- One sheet of a motor's stator tooth. Twelve teeth, 30° each, are wound singly and then closed to a ring. Datum: the motor's axis.
- Rotor: 54 mm diameter, ten poles, 0.5 mm running gap.
- Frame: 82 mm bore, shrunk over the ring with 0.09 mm of grip.
- Coil: 44 turns, 0.83 mm over the enamel, between 29 and 36.2 mm from the axis, on 0.2 mm film.
- End insulator: locates by a 1.9 mm peg, 38.5 mm from the axis on the tooth's middle.
- A tooth's pack is 45 mm long and must hold together while it is wound.
- The field alternates at up to 250 Hz. Low cogging matters.
- 89 of these in each tooth: about 32 million a year. A 90th sheet, pierced where these have dimples, ends the pack flat.

At 250 Hz and 32 million sheets a year, this is 0.5 mm M400-50A, stamped one tooth a stroke. Two half-sheared dimples, 2.6 mm square and 0.25 mm high, clinch each sheet to the next, so the pack leaves the die whole.

The tooth is 7 mm wide. Its flux splits in the yoke, which therefore needs about 3.5 mm. It has 3.6 mm or more, except at the joints themselves, where the weld's chamfers leave 3.3 mm, and at the peg's hole, which leaves 2.8 mm on the tooth's middle; there the flux parts, and little of it crosses. That leaves about 38 mm² of slot on each side; 44 wires fill 30 mm² as squares, and film and clearance take the rest.

The shoe spans 27.4° of the 30°. The 1.25 mm opening left between shoes keeps cogging low, and single winding means that no needle has to pass it.

A round tongue on one end of the yoke enters a groove in the next tooth with 0.02 mm of play. Chamfers at the outer corners sink the weld below the frame's seat.

CAD program (CadQuery, mm):

```python
"""Stator lamination."""

import math
import cadquery as cq

DRAFT = 1  # degrees, slope's default; this sheet has no draft
EDGE = 0.3
SHRINK_FIT = 0.09  # of the frame on the stator; 0.04 is left when the motor is hot
STATOR_D = 82
TEETH = 12
SHEET = 0.5
TOOTH_PITCH = 360 / TEETH
BORE_D = 55
TOOTH_W = 7
SHOE_X, SHOE_FLAT, SHOE_ANGLE, SHOE_TIP = 29, 5.4, 13.7, 1
YOKE_X = 36.2
SLOT_R = 0.5
TONGUE_AT_R, TONGUE_R, JOINT_PLAY = 39.2, 0.8, 0.02
PEG_X = 38.5
PEG_D = 2
DIMPLE_W, DIMPLE_H, DIMPLE_GRIP = 2.6, 0.25, 0.02  # square, half-sheared pegs that the die presses into the next sheet
TOOTH_DIMPLES = ((30.5, 0), (35, 0))


def polar(r, angle):
    return r * math.cos(math.radians(angle)), r * math.sin(math.radians(angle))


def slope(length, angle=DRAFT):
    return length * math.tan(math.radians(angle))


def corners_between(body, low, high):
    return body.edges("|Z").filter(lambda e: low < math.hypot(e.Center().x, e.Center().y) < high)


def tooth_sheet():
    """One split tooth along +x, with a tongue on one end of its yoke and a groove in the other."""
    half, outer = TOOTH_PITCH / 2, (STATOR_D + SHRINK_FIT) / 2
    tip, heel = polar(BORE_D / 2, SHOE_ANGLE), polar(BORE_D / 2 + SHOE_TIP, SHOE_ANGLE)
    tooth = (
        cq.Workplane("XY")
        .moveTo(BORE_D / 2, 0)
        .threePointArc(polar(BORE_D / 2, SHOE_ANGLE / 2), tip)
        .lineTo(*heel)
        .lineTo(SHOE_X, SHOE_FLAT)
        .lineTo(SHOE_X, TOOTH_W / 2)
        .lineTo(YOKE_X, TOOTH_W / 2)
        .lineTo(YOKE_X, slope(YOKE_X, half))
        .lineTo(*polar(outer, half))
        .threePointArc(polar(outer, half / 2), (outer, 0))
        .mirrorX()
        .extrude(SHEET)
    )
    tooth = tooth.edges("|Z").filter(lambda e: abs(abs(e.Center().y) - TOOTH_W / 2) < 0.01).fillet(SLOT_R)
    tooth = (
        tooth.edges("|Z")
        .filter(lambda e: SHOE_FLAT + 0.1 < abs(e.Center().y) < heel[1] + 0.1 and e.Center().x < SHOE_X)
        .fillet(EDGE)
    )
    tooth = (
        corners_between(tooth, outer - 0.01, outer + 0.01)
        .filter(lambda e: abs(e.Center().y) > 1)
        .chamfer(EDGE)  # the weld lies below the seat
    )
    tongue = cq.Workplane("XY").moveTo(*polar(TONGUE_AT_R, half)).circle(TONGUE_R - JOINT_PLAY).extrude(SHEET)
    groove = cq.Workplane("XY").moveTo(*polar(TONGUE_AT_R, -half)).circle(TONGUE_R).extrude(SHEET)
    peg_hole = cq.Workplane("XY").moveTo(PEG_X, 0).circle(PEG_D / 2).extrude(SHEET)
    return tooth.union(tongue).cut(groove).cut(peg_hole)


dimples = TOOTH_DIMPLES
last = False

sheet = tooth_sheet().cut(
    cq.Workplane("XY")
    .pushPoints(dimples)
    .rect(DIMPLE_W - DIMPLE_GRIP, DIMPLE_W - DIMPLE_GRIP)
    .extrude(SHEET if last else DIMPLE_H)
)
if not last:
    sheet = sheet.union(
        cq.Workplane("XY")
        .workplane(offset=SHEET)
        .pushPoints(dimples)
        .rect(DIMPLE_W, DIMPLE_W)
        .extrude(DIMPLE_H)
    )

result = sheet
```
